Behind the wing's core, ahead of each aileron, the space between the skins is open. Please design the strip that closes it and holds the aileron's hinge. Measure from the hinge line, in mm.

The aileron is 500 long and turns 20° each way on a woven tape, 0.3 thick and 15 wide, centred on the hinge line. Half the tape's width is yours to hold. The aileron's own front face falls away from the hinge at 22° from upright.

The gap between the skins, 1.2 ahead of the hinge, is 11.2 high at the inner end and 10.4 at the outer. At 10 ahead it is 13.1 and 12.1. The lower skin keeps its distance below the aileron's mid-plane, carried forward: 5.6 and 6.8 at those two places. Only the upper skin comes down toward the outer end. The wing's core begins 10 ahead of the hinge.

The servo can pull 67 N across the hinge. The wing must stay light. Two per aircraft make 200 a year.

The gap changes by only a millimetre over the whole length, so one constant section can serve as the blank. A foam profile sawn to 498 mm, and sanded on top toward the outer end, does it: it is light, bonds to both skins and the core, and gives a little where the gap is tight.

The section is 12.5 mm high at the front and 10.7 near the hinge. At the inner end adhesive fills about 0.6 mm in all. At the outer end, with the slot on the hinge line, the section as drawn stands up to 0.8 mm too high under the upper skin, and leaves up to 0.4 open below for adhesive. That is too much to squeeze without lifting the skin, so the upper face must be sanded down toward the outer end before bonding, by 0.8 at the front and 0.3 near the hinge.

A slot 0.6 high and 7.8 deep takes half the tape. The bond is about 7.3 x 494 mm on each face, so 67 N is only about 0.01 MPa.

The slot's lips come to 0.2 mm from the hinge line, so little tape is left free to sag. From there the rear face leans back by 12.5°. With the aileron's 22° that opens 34°, enough for a 20° throw.

The part in build123d (millimetres):

```python
"""Rear spar."""

import math
from build123d import *

ROOT_X = 82
TIP_X = 1120
ROOT_CHORD = 235
TIP_BACK = 147
HINGE_GAP = 1
STRIP_W = 15
REAR_SPAR_W = 10
STRIP_SLOT, HINGE_NOSE = 0.6, (0.2, 0.7)  # both lips of each slot run up to the hinge line in a V, so that only 0.4 of the strip is free
AILERON_X = 620
HORN_X = 808


def cos(angle):
    return math.cos(math.radians(angle))


HINGE_SWEEP = math.degrees(math.atan2(ROOT_CHORD - TIP_BACK, TIP_X - ROOT_X))
AILERON_SPAN = [(x - HORN_X) / cos(HINGE_SWEEP) for x in (AILERON_X + HINGE_GAP, TIP_X - HINGE_GAP)]


def rear_spar_profile():
    nose, lip = HINGE_NOSE
    half = [(-STRIP_W / 2 - 0.5, STRIP_SLOT / 2), (-nose, STRIP_SLOT / 2), (-nose, lip), (-HINGE_GAP - 0.2, 5.2), (-REAR_SPAR_W, 6.1)]
    return half + [(y, -z - 0.3 * (z > 1)) for y, z in half[::-1]]


with BuildPart() as spar:
    with BuildSketch(Plane.YZ):
        Polygon(*rear_spar_profile(), align=None)
    extrude(amount=(AILERON_SPAN[1] - AILERON_SPAN[0]) / 2 - 1, both=True)

result = spar.part
```
